A whip aerial needs a shelf on the left of a robot's mast, with its plug and lead kept out of the rain. Coordinates start at the mast's foot on its centreline: x forward, y to the left, z up. The column's flat side lies at y = 56 from x = −33 to 17 and has M4 threads at (x 3, z 78) and (3, 118), and an 8.5 mm lead hole at (−15, 88). Behind x = −33 a removable cover continues the same plane; one of its screw heads begins at z = 135. The aerial stands upright at x −29, y 82. It has a 22 mm base and an M12 stud 10 mm long, whose nut is tightened from below. It weighs 45 g. One box per robot, 300 a year.

The load is tiny, so shelter and access shape this piece. I fold it from one blank of 1.9 mm 5052-H32: a lid, an outer wall, a front and a back, open below. Rain runs off the top, a tube spanner reaches the aerial's nut from underneath, 60 mm up, and any water drains out.

The box spans x −52 to −12 and reaches out to y = 102, so the aerial's base has at least 6 mm of lid all round. The lid lies at z = 130, under the cover's screw head, with a 12.3 mm hole for the stud.

The front wall turns forward into a flange, 23 mm long, on the column. Both M4 screws sit there, so nothing is fastened to the removable cover. Lid and back stop 0.3 mm short of the mast, so they do not scrape its paint. Left open, the lid's gap would let in rain that runs down the mast, right above the lead hole. The bends also leave a hole of about 2 mm at each of the lid's two outer corners, and between lid and front wall there is a seam of 0.2 mm. So once the box is screwed on, I close with silicone the corners, the seam, and the gap from x = −33 to −10, where the flange's bend meets the mast. Whoever takes the box off cuts the silicone and lays it afresh. Behind x = −33 the gap stays open, so that the cover still comes off; rain that gets in there runs down the cover, nearly 14 mm behind the lead hole, and out below. The lead passes straight from the box into the column. Tumbled and powder coated.

The part in build123d (millimetres):

```python
"""Left aerial box."""

from math import radians, tan
from build123d import *

T05 = 0.46
T2 = 1.9
T27 = 2.66
T3 = 3.04
BEND_RADIUS, WELD_GAP = {T05: 2, T2: 2, T27: 3, T3: 4}, 0.2
CLEAR = {3: 3.4, 4: 4.5, 5: 5.5, 6: 6.6, 8: 9}


def pairs(xs, ys):
    return [(x, y) for x in xs for y in ys]


MAST_Y = 56
AERIAL_BOX_X, AERIAL_BOX_Z, AERIAL_BOX_Y, AERIAL_AT, AERIAL_BOX_SCREWS = (-52, -12), (65, 130), 102, (-29, 82), pairs((3,), (78, 118))
DOWN = (Align.CENTER, Align.CENTER, Align.MAX)
CUT = Mode.SUBTRACT


def at(origin, z=(0, 0, 1), x=None):
    return Location(Plane(origin, x_dir=x, z_dir=z))


def holes(places, diameter, depth=None):
    """Plain holes down from each place; a tapped through hole is drawn at the thread's diameter."""
    with Locations(*places):
        Cylinder(diameter / 2, depth or 1000, align=DOWN if depth else Align.CENTER, mode=CUT)


def folded(t, outside, *panels):
    """Sheet metal from its flat panels, given by their corners on one skin, which looks toward `outside` on the first panel. Panels that share an edge are joined by a bend."""
    panels, radius = [[Vector(p) for p in panel] for panel in panels], BEND_RADIUS[t]

    def sides(panel):
        return list(zip(panel, panel[1:] + panel[:1]))

    def normal(panel):
        return sum((a.cross(b) for a, b in sides(panel)), Vector()).normalized()

    def shared(one, other):
        for i, (a, b) in enumerate(sides(one)):
            way = (b - a).normalized()
            for j, ends in enumerate(sides(other)):
                along = [(p - a).dot(way) for p in ends]
                if all((p - a).cross(way).length < 1e-4 for p in ends) and min(max(along), (b - a).length) - max(min(along), 0) > 1:
                    return i, j, along[1] > along[0]

    if normal(panels[0]).dot(Vector(outside)) < 0:
        panels[0].reverse()
    bends, setback = [], {}
    for k in range(1, len(panels)):
        parent = next(n for n in range(k) if shared(panels[n], panels[k]))
        if shared(panels[parent], panels[k])[2]:
            panels[k].reverse()
        i, j, _ = shared(panels[parent], panels[k])
        a, b = sides(panels[parent])[i]
        angle = normal(panels[parent]).get_angle(normal(panels[k]))
        convex = normal(panels[parent]).cross(normal(panels[k])).dot(b - a) > 0
        setback[parent, i] = setback[k, j] = (radius + t * convex) * tan(radians(angle / 2))
        bends.append((parent, i, k, j, angle, convex))
    flats = []
    for k, panel in enumerate(panels):
        inward = [normal(panel).cross(b - a).normalized() for a, b in sides(panel)]
        flat = []
        for i, corner in enumerate(panel):
            before, after, lean = setback.get((k, (i - 1) % len(panel)), 0), setback.get((k, i), 0), inward[i - 1].dot(inward[i])
            flat.append(corner + (inward[i - 1] * (before - after * lean) + inward[i] * (after - before * lean)) / (1 - lean**2) if before or after else corner)
        flats.append(flat)
    solids = [Solid.extrude(Face(Wire.make_polygon(flat)), normal(panel) * -t) for flat, panel in zip(flats, panels)]
    for parent, i, k, j, angle, convex in bends:
        (a, b), n = sides(flats[parent])[i], normal(panels[parent])
        way = (b - a).normalized()
        along = [(p - a).dot(way) for p in sides(flats[k])[j]]
        start, end = a + way * max(min(along), 0), a + way * min(max(along), (b - a).length)
        hinge = Axis(a - n * (radius + t), way) if convex else Axis(a + n * radius, -way)
        solids.append(Solid.revolve(Face(Wire.make_polygon([start, end, end - n * t, start - n * t])), angle, hinge))
    return solids[0].fuse(*solids[1:]).clean() if bends else solids[0]


def walls(path, z0, z1):
    """Upright panels along a path in plan."""
    return [[(*a, z0), (*b, z0), (*b, z1), (*a, z1)] for a, b in zip(path, path[1:])]


def top(z):
    return Pos(0, 0, z)


def on_sides(y, points):
    """Places (x, z) on the two faces that look away from the middle plane."""
    return [at((x, side * y, z), (0, side, 0), (1, 0, 0)) for side in (1, -1) for x, z in points]


(back, face), (low, high), wall = AERIAL_BOX_X, AERIAL_BOX_Z, MAST_Y + T2
# The silicone in the lid's outer corners, over the front wall and along the column is not drawn
lid = [(x, y, high) for x, y in ((back, AERIAL_BOX_Y), (face, AERIAL_BOX_Y), (face, MAST_Y + 0.3), (back, MAST_Y + 0.3))]
short = high - T2 - WELD_GAP
with BuildPart() as box:
    add(folded(T2, (0, 1, 0), *walls([(back, AERIAL_BOX_Y), (face, AERIAL_BOX_Y)], low, high), lid, *walls([(back, AERIAL_BOX_Y - T2 - WELD_GAP), (back, MAST_Y + 0.3)], low, high),
               *walls([(face, AERIAL_BOX_Y), (face, wall), (face + 23, wall)], low, short)))
    holes([top(high) * Pos(*AERIAL_AT)], 12.3, T2)
    holes(on_sides(wall, AERIAL_BOX_SCREWS)[:2], CLEAR[4], T2)

result = box.part
```
